Design the left half of a one-piece wing for a mapping drone that weighs 4.95 kg in flight, with wiring and full payload, and cruises at 17 m/s. Keep the lift coefficient under 0.65 and the half span under 950 mm. The datum is the centreline at the leading edge, on the flat underside; sizes in mm.

- Spar tube 18 across, axis 70 aft and 12 up, reaching 500 out.
- Ribs: 3 thick at 36 out, 12 thick at 375.
- At 375 a rotor boom pushes up with 48 N through a plate 48 x 150 x 3, its middle 115 aft.
- Aileron from 527 to 807 out, hinge line 202 aft, 40 to the trailing edge; its servo lies at 610.
- Wing screw's bush, 8 across, at 26 out and 186 aft.
- Motor housing of radius 39 on the centreline, from 201 aft.
- Satellite receiver 38 x 38 x 9, let into the underside on the centreline, its middle 112 aft.
- Carbon strip 380 long, 8 high and 1 thick, on edge along the span, its middle 590 out and 83.5 aft; it stiffens the wing beyond the spar.
- Flat covers, 2 thick, may close the underside.

Leads run inboard from the servo. Dry weather. We build 300 aircraft a year.

Half of 4.95 kg is 24.3 N. A chord of 242 mm, held only to 520 mm out and then tapering to a rounded tip at 848 mm, would give about 0.196 m² and a lift coefficient of 0.70, over the limit of 0.65. So the full chord runs 80 mm further, to 600 mm out, which puts the tip at 928 mm, inside the 950 mm allowed; about 0.215 m² brings the coefficient down to 0.64.

At 300 a year this shape suits bead foam in a two-part mould. The leading edge lies in one plane with the middle of the trailing edge, so the mould parts there. The trailing edge is 3.2 mm thick, enough for the beads to fill.

The wing is about 24 mm thick over the spar, which leaves 3 mm of foam above the tube. Spar, ribs, boom plate, servo and leads all go in from the flat underside, so their pockets need no slides. The boom's load goes through plate and ribs into the spar, not through foam alone.

Between them, cells with a 3.4 mm skin above save weight, and recesses 2 mm deep take the covers. At the root a notch 41 mm wide clears the motor housing by 2 mm at its side.

CAD program (CadQuery, mm):

```python
"""Wing left."""

import math
import cadquery as cq

PLY = 3
SEAT_PLY = 6
PLAY = 0.2  # glue gap in plywood and foam, across
DRAFT = 1.5  # of the foam mouldings
BLIND_NUTS = {3: (9, 4.4, 2), 5: (14, 6.5, 6)}  # flange, barrel, barrel's length
GPS = (38, 38, 9)
GPS_Y = 112
CHORD = 242
NOSE_Z = 6
EDGE_T = 3.2
AEROFOIL = [(0.0125, 0.245), (0.05, 0.55), (0.1, 0.745), (0.2, 0.945), (0.3, 1), (0.4, 0.985), (0.6, 0.8), (0.8, 0.45)]  # share of the chord, share of the crown
WING = [  # x, leading edge, crown
    (600, 0, 19), (680, 5, 18.2), (760, 13, 17), (830, 22, 15.6), (860, 31, 14.4), (880, 48, 12.8),
    (896, 77, 10.6), (908, 116, 8), (919, 168, 4.8), (928, 218, 1.6)]
TIP_CORNER = 12
WING_NOTCH = [(0, 200), (41, 200), (41, 222), (58, 226), (64, CHORD + 1), (0, CHORD + 1)]  # round the motor housing
WING_SCREW, BUSH = (26, 186), (8, 12, 11.5, 1.5)  # sleeve, flange, their heights
WING_SKIN, PANEL_T = 3.4, 2
INNER_PANEL = [(46, 30), (349, 30), (349, 198), (46, 198)]
OUTER_PANEL = [(399, 30), (560, 34), (760, 54), (760, 187), (399, 187)]
CELLS = [  # from and to in x, then in y
    *((x, x + 71, *y) for x in range(49, 300, 75) for y in ((33, 57), (83, 195))),
    (402, 500, 35, 57), (505, 615, 37, 79), (620, 686, 45, 79), (691, 756, 57, 79),
    *((*x, 88, 184) for x in ((402, 486), (490, 573), (622, 687), (691, 757)))]
LEAD_Y, LEAD_WAY = 146, (27, 36, 3)  # the leads' groove; their way forward under the spar: half width, front, depth
SPAR = (18, 16, 1000)  # outside, inside, length; its 45 degree plies keep the booms from twisting the wing
SPAR_AT, SPAR_MOUTH = (70, PLY + SPAR[0] / 2), 12  # it lies on the backing plates; the ribs close round it but for this gap
STRIP, STRIP_AT = (380, 1, 8), (590, 83.5)  # stiffens the wing beyond the spar
ROOT_RIB_X, RIB_Y = 36, (22, 130)
BACKING, BACKING_Y = (48, 150), 115
BOOM_RIB_T, BOOM_RIB_NOSE = SEAT_PLY, BACKING_Y - BACKING[1] / 2  # two ribs, glued face to face, lead a boom's moment into the spar
AILERON_X, AILERON_Y, AILERON_HINGES = (527, 807), 202, (555, 667, 779)
AILERON_SERVO = (610, 125, 7.1)  # the arm's plane and the shaft
SERVO, SERVO_EARS, SERVO_AXIS, SERVO_DOWN = (22.8, 12.2, 22.7), (32.3, 2.5), 6.1, 30.15  # case's bottom under the arm's plane
SERVO_EAR_Z = -14.25
HINGE = (15, 12, 0.8)
HINGE_GAP = 1.6
BOOM_X = 375
SADDLE_Y = (52, 170)
SADDLE_SCREWS = 29


def even(rows, count):
    """Rows at even steps, on curves that pass through the given ones and never overshoot them."""
    steps = [math.hypot(b[0] - a[0], max(abs(v - u) for u, v in zip(a[1:], b[1:]))) for a, b in zip(rows, rows[1:])]
    rates = [[(v - u) / h for u, v in zip(a, b)] for a, b, h in zip(rows, rows[1:], steps)]
    slopes = [rates[0], *([2 * p * q / (p + q) if p * q > 0 else 0 for p, q in zip(a, b)] for a, b in zip(rates, rates[1:])), rates[-1]]
    out = []
    for i in range(count):
        s, k = i * sum(steps) / (count - 1), 0
        while k < len(steps) - 1 and s > steps[k]:
            s, k = s - steps[k], k + 1
        t, h = s / steps[k], steps[k]
        out.append([(1 + 2 * t) * (1 - t) ** 2 * a + t * (1 - t) ** 2 * h * p + t * t * (3 - 2 * t) * b + t * t * (t - 1) * h * q
                    for a, b, p, q in zip(rows[k], rows[k + 1], slopes[k], slopes[k + 1])])
    return out


def aerofoil(x, front, crown, rear, nose):
    """A flat-bottomed section across x."""
    at = lambda s, z: cq.Vector(x, front + s * (rear - front), z)
    top = [at(0, nose), *(at(s, nose + s * (EDGE_T - nose) + h * crown) for s, h in AEROFOIL), at(1, EDGE_T)]
    tail = (top[-1] - top[-2]).multiply(1 / (1 - AEROFOIL[-1][0] ** 0.5))
    upper = cq.Edge.makeSpline(top, tangents=[cq.Vector(0, 0, 2.2 * crown), tail],
                               parameters=[0, *(s ** 0.5 for s, _ in AEROFOIL), 1], scale=False)
    chin = cq.Edge.makeBezier([at(0, nose), at(0, 0.3 * nose), at(0.04, 0), at(0.11, 0)])
    return cq.Wire.assembleEdges([
        upper, cq.Edge.makeLine(at(1, EDGE_T), at(1, 0)), cq.Edge.makeLine(at(1, 0), at(0.11, 0)), chin])


def nose_height(front, root, rear, nose):
    """The leading edge lies in one plane with the middle of the trailing edge: the mould parts there."""
    return nose + (EDGE_T / 2 - nose) * (front - root) / (rear - root)


def block(x0, x1, y0, y1, z0, z1):
    return cq.Workplane("XY", origin=(min(x0, x1), min(y0, y1), min(z0, z1))).box(
        abs(x1 - x0), abs(y1 - y0), abs(z1 - z0), centered=False)


def rod(d, start, length):
    return cq.Workplane("XY", origin=start).circle(d / 2).extrude(length)


def across(outline, x0, x1):
    """A side outline (y, z) drawn out from x0 to x1."""
    return cq.Workplane("YZ", origin=(x0, 0, 0)).polyline(outline).close().extrude(x1 - x0)


def upright(outline, z0, z1):
    """A plan outline (x, y) drawn out from z0 to z1."""
    return cq.Workplane("XY", origin=(0, 0, z0)).polyline(outline).close().extrude(z1 - z0)


def wing_skin():
    """The left half, its underside on z = 0."""
    section = lambda x, front, crown: aerofoil(x, front, crown, CHORD, nose_height(front, 0, CHORD, NOSE_Z))
    root = cq.Face.makeFromWires(section(0, *WING[0][1:]))
    inner = cq.Solid.extrudeLinear(root, cq.Vector(WING[0][0], 0, 0))
    outer = cq.Solid.makeLoft([section(*row) for row in even(WING, 26)])
    return cq.Workplane(obj=inner).union(cq.Workplane(obj=outer))


def wing_top(y):
    """Height of the inner wing's back."""
    curve = even([(0, 0), *((s * CHORD, h) for s, h in AEROFOIL), (CHORD, 0)], 243)
    return NOSE_Z + (EDGE_T - NOSE_Z) * y / CHORD + WING[0][2] * min(curve, key=lambda p: abs(p[0] - y))[1]


def rib_outline(grow=0.0, nose=RIB_Y[0] + 12):
    """The back of a plywood rib, from its tail to its nose."""
    return [(y + grow * (1 if y > 80 else -1), round(wing_top(y) - WING_SKIN, 1) + grow) for y in (RIB_Y[1], 100, SPAR_AT[0], 45, nose)]


def servo_room(out):
    """A pocket for the servo in its own frame, open toward its side `out` (-1 or 1) in y."""
    mid, low, high = SERVO_AXIS - SERVO[0] / 2, -out * SERVO[1] / 2, out * 20
    return [block(mid - SERVO[0] / 2 - PLAY, SERVO_AXIS + PLAY, low, high, -SERVO_DOWN - PLAY, -3),
            block(mid - SERVO_EARS[0] / 2 - PLAY, mid + SERVO_EARS[0] / 2 + PLAY, low, high, SERVO_EAR_Z - PLAY, SERVO_EAR_Z + SERVO_EARS[1] + PLAY),
            block(-14, 14, low, high, -6, 5)]


def leaf_recess(x, y, way):
    """In a flat underside, for a hinge's leaf that points `way` along y from its pin."""
    return block(x - HINGE[0] / 2 - PLAY, x + HINGE[0] / 2 + PLAY, y, y + way * (HINGE[1] + PLAY), -1, HINGE[2])


def gps_pocket(grow=PLAY):
    """For the satellite receiver, on the centreline and open below."""
    return block(-1, GPS[0] / 2 + grow, GPS_Y - GPS[1] / 2 - grow, GPS_Y + GPS[1] / 2 + grow, -1, GPS[2])


def backing_nuts():
    return [(dx * SADDLE_SCREWS / 2, y) for y in SADDLE_Y for dx in (1, -1)]


def make_wing_left():
    (spar_y, spar_z), g = SPAR_AT, PLAY / 2
    skin = wing_skin()
    cells = (
        cq.Workplane("XY", origin=(0, 0, 1))
        .placeSketch(*[
            cq.Sketch().push([((x0 + x1) / 2, (y0 + y1) / 2)]).rect(x1 - x0, y1 - y0).reset().vertices().fillet(5)
            for x0, x1, y0, y1 in CELLS])
        .extrude(30, taper=DRAFT)
        .intersect(skin.translate((0, 0, -WING_SKIN)))
    )
    spar = (
        cq.Workplane("YZ", origin=(-1, 0, 0))
        .center(spar_y, spar_z - 10)
        .slot2D(20 + SPAR[0] + PLAY, SPAR[0] + PLAY, 90)
        .extrude(SPAR[2] / 2 + 2)
    )
    corner = (WING[-1][0] - TIP_CORNER + 0.1, CHORD - TIP_CORNER + 0.1, -1)
    tip = (
        cq.Workplane("XY", origin=corner)
        .rect(2 * TIP_CORNER, 2 * TIP_CORNER, centered=False)
        .extrude(20)
        .cut(rod(2 * TIP_CORNER, corner, 20))
    )
    wing = (
        skin
        .cut(upright(INNER_PANEL, -1, PANEL_T))
        .cut(upright(OUTER_PANEL, -1, PANEL_T))
        .cut(cells)
        .cut(spar)
        .cut(tip)
    )
    ribs = [(ROOT_RIB_X, PLY, [*rib_outline(g), (RIB_Y[0] - g, 8), (RIB_Y[0] - g, -1), (RIB_Y[1] + g, -1)]),
            (BOOM_X, 2 * BOOM_RIB_T, [*rib_outline(g, BOOM_RIB_NOSE), (BOOM_RIB_NOSE - g, -1), (RIB_Y[1] + g, -1)])]
    mouth = [(spar_y + way * SPAR_MOUTH / 2, z) for way, z in ((-1, 0), (1, 0), (1, spar_z + SPAR[0] / 2 + 0.15), (-1, spar_z + SPAR[0] / 2 + 0.15))]
    servo_seat = cq.Plane(AILERON_SERVO, (0, 1, 0), (1, 0, 0)).location
    for cut in (
        upright([(x or -1, y) for x, y in WING_NOTCH], -1, 30),
        block(AILERON_X[0] - 1.5, AILERON_X[1] + 1.5, AILERON_Y - HINGE_GAP, CHORD + 1, -1, 30),
        *(leaf_recess(x, AILERON_Y, -1) for x in AILERON_HINGES),
        block(STRIP_AT[0] - STRIP[0] / 2 - 1, STRIP_AT[0] + STRIP[0] / 2 + 1, STRIP_AT[1] - 0.6, STRIP_AT[1] + 0.6, -1, PANEL_T + STRIP[2]),
        block(BOOM_X - BACKING[0] / 2 - 2.5, BOOM_X + BACKING[0] / 2 + 0.5, BACKING_Y - BACKING[1] / 2 - g, BACKING_Y + BACKING[1] / 2 + g, -1, PLY),
        *(across(outline, x - width / 2 - g, x + width / 2 + g) for x, width, rib in ribs for outline in (rib, mouth)),
        *(rod(BLIND_NUTS[3][0] + 1, (BOOM_X + dx, y, 0), 9) for dx, y in backing_nuts()),
        block(LEAD_WAY[0] - 8, AILERON_SERVO[0] - 20, LEAD_Y - 3.5, LEAD_Y + 3.5, -1, 10),  # groove for the leads
        block(AILERON_SERVO[0] - 40, AILERON_SERVO[0] - 20, AILERON_SERVO[1], LEAD_Y, -1, 10),
        *(cq.Workplane(obj=room.val().moved(servo_seat)) for room in servo_room(-1)),
        gps_pocket(),
        block(-1, LEAD_WAY[0], LEAD_WAY[1], LEAD_Y + 3.5, -1, LEAD_WAY[2]),
        rod(BUSH[1] + 1, (*WING_SCREW, BUSH[2]), 10),  # the flange's recess comes first
        rod(BUSH[0] + PLAY, (*WING_SCREW, -1), BUSH[2] + 1.5),  # ends in the recess, clear of the curved back
    ):
        wing = wing.cut(cut)
    return wing


result = make_wing_left()
```
